- Joins a robot's arm tube to a cast joint housing; one sits at each end of the tube, so 300 a year.
- Datum: the housing's flat face, on the tube's axis.
- Housing: bore 96 mm, 5 deep; ten M6 threads on a 130 mm circle, the first at 18°; a 6 mm dowel on that circle at 0°, standing 6 mm; face 146 mm across.
- Tube: drawn aluminium, 116 mm outside, 3 mm wall, bore as drawn. It is fitted after the part is on its housing.
- Four 6 mm cross pins, 23 mm from the tube's end and at 45° to the dowel, back up the joint with the tube.
- Three cables of up to 5.5 mm run through the middle.
- Load: 720 N m bending, 120 N m twist, reversing.
- The tube must stay in line with the housing's bore.

Welding would soften and warp a thin tube, so the tube is bonded over a sleeve. The sleeve is 109.6 mm across, which leaves 0.2 mm of glue line and room for the bore's scatter. Over 40 mm of length, 720 N m puts about 1.9 MPa of shear into the glue. The cross pins clock the tube and back the glue up.

The sleeve's wall is 3 mm like the tube's. At its root it sees 28 MPa.

The screw circle is wider than the tube, so the part flares from 116 to 146 mm over 34 mm. The screw heads sit in pockets in the flare, on an 11 mm rim, and a straight driver reaches them before the tube goes on. The most loaded M6 takes 4 × 720/(10 × 0.13) = 2.2 kN.

Pilot and sleeve are both turned, which keeps sleeve and housing in line. The tube has 0.2 mm of play all round the sleeve, so its end, cut square, sits on the shoulder to keep it straight, and the four cross pins, pressed in while the glue is wet, centre it. The hollow middle passes the cables.

CAD program (FreeCAD, mm):

```python
"""Upper arm flange."""

import math
import FreeCAD as App
import Part
from FreeCAD import Vector

CLEAR = {3: 3.4, 4: 4.5, 5: 5.5, 6: 6.6, 8: 9, 10: 11, 12: 13.5}
SINK = {3: 6, 4: 8, 5: 9.5, 6: 11, 8: 14, 10: 18}  # counterbores
PIN_TIGHT = 0.02  # comes off the hole that holds a dowel


class UPPER:
    tube = 116
    wall = 3
    flange = 146
    pcd = 130
    count = 10
    screw = 6
    pilot = 96
    rim = 11
    flare = 34
    sleeve = 40


PILOT_L = 4
LEAD_IN = 0.5
SLIP = 0.12
BOND_LINE, LINK_PIN, CROSS_PIN_AT, CROSS_PINS = 0.2, 6, 23, 4  # the pins clock each end and back its glue up
UP, DOWN = Vector(0, 0, 1), Vector(0, 0, -1)


def sin(degrees):
    return math.sin(math.radians(degrees))


def cos(degrees):
    return math.cos(math.radians(degrees))


def polar(r, angle, z=0):
    return Vector(r * cos(angle), r * sin(angle), z)


def circle_of(pcd, count, z=0, start=0):
    return [polar(pcd / 2, start + 360 * k / count, z) for k in range(count)]


def holes(d, points, t):
    """Through holes in a plate of thickness t that lies on the XY plane."""
    return [Part.makeCylinder(d / 2, t, p, UP) for p in points]


def blind(d, depth, places):
    """Holes that enter each place, a point and the direction it faces, against that direction."""
    return [Part.makeCylinder(d / 2, depth, p, facing * -1) for p, facing in places]


def dowel_holes(d, depth, places):
    """Blind and reamed, with room for the drill's point."""
    return blind(d, depth + 0.3 * d, places)


def facing_up(points):
    return [(p, UP) for p in points]


def facing_down(points):
    return [(p, DOWN) for p in points]


def round_socket(r, z, count, half=0):
    """Places that face outward, evenly spaced; half: 0.5 sets them between those of 0."""
    return [(polar(r, a, z), polar(1, a)) for a in (360 * (k + half) / count for k in range(count))]


def link_screws(link, z=0):
    return circle_of(link.pcd, link.count, z, 180 / link.count)


def cross_pins(link, z):
    return round_socket(link.tube / 2, z, CROSS_PINS, 0.5)


def sleeve_r(link):
    return link.tube / 2 - link.wall - BOND_LINE  # room for the scatter of drawn tube


def flare_outside(link):
    """From the sleeve that is bonded in the tube, over the hollow flare, to the rim."""
    r, rim, end = link.tube / 2, link.flange / 2, link.flare + link.sleeve
    flare = [(r + (rim - 1 - r) * f * f, link.flare - 3 - (link.flare - 5 - link.rim) * f) for f in (0, 0.5, 1)]
    return [(sleeve_r(link) - 0.8, end), (sleeve_r(link), end - 0.8), (sleeve_r(link), link.flare), (r, link.flare)], flare, [(rim, link.rim + 1), (rim, 0)]


def flare_inside(link):
    bore, neck = sleeve_r(link) - 3, link.pilot / 2 - 4
    return [(bore, link.flare + link.sleeve), (bore, link.rim), (neck, link.rim - 5), (neck, -PILOT_L)]


def flare_pilot(link):
    r = (link.pilot - SLIP) / 2
    return [(r - LEAD_IN, -PILOT_L), (r, LEAD_IN - PILOT_L), (r, 0)]


link = UPPER

sleeve, flare, rim = flare_outside(link)
outline = [flare[-1], *rim, *flare_pilot(link)[::-1], *flare_inside(link)[::-1], *sleeve, flare[0]]
lines = Part.makePolygon([Vector(r, 0, z) for r, z in outline])
arc = Part.Arc(*[Vector(r, 0, z) for r, z in flare]).toShape()
profile = Part.Face(Part.Wire(lines.Edges + [arc]))

flange = profile.revolve(Vector(0, 0, 0), Vector(0, 0, 1), 360)
flange = flange.cut(holes(CLEAR[link.screw], link_screws(link), link.rim))
flange = flange.cut(blind(SINK[link.screw], link.flare - link.rim, facing_up(link_screws(link, link.flare))))
flange = flange.cut(dowel_holes(LINK_PIN, 7, facing_down([Vector(link.pcd / 2, 0, 0)])))
flange = flange.cut(blind(LINK_PIN - PIN_TIGHT, 8, cross_pins(link, link.flare + CROSS_PIN_AT)))

result = flange
Part.show(result)
```
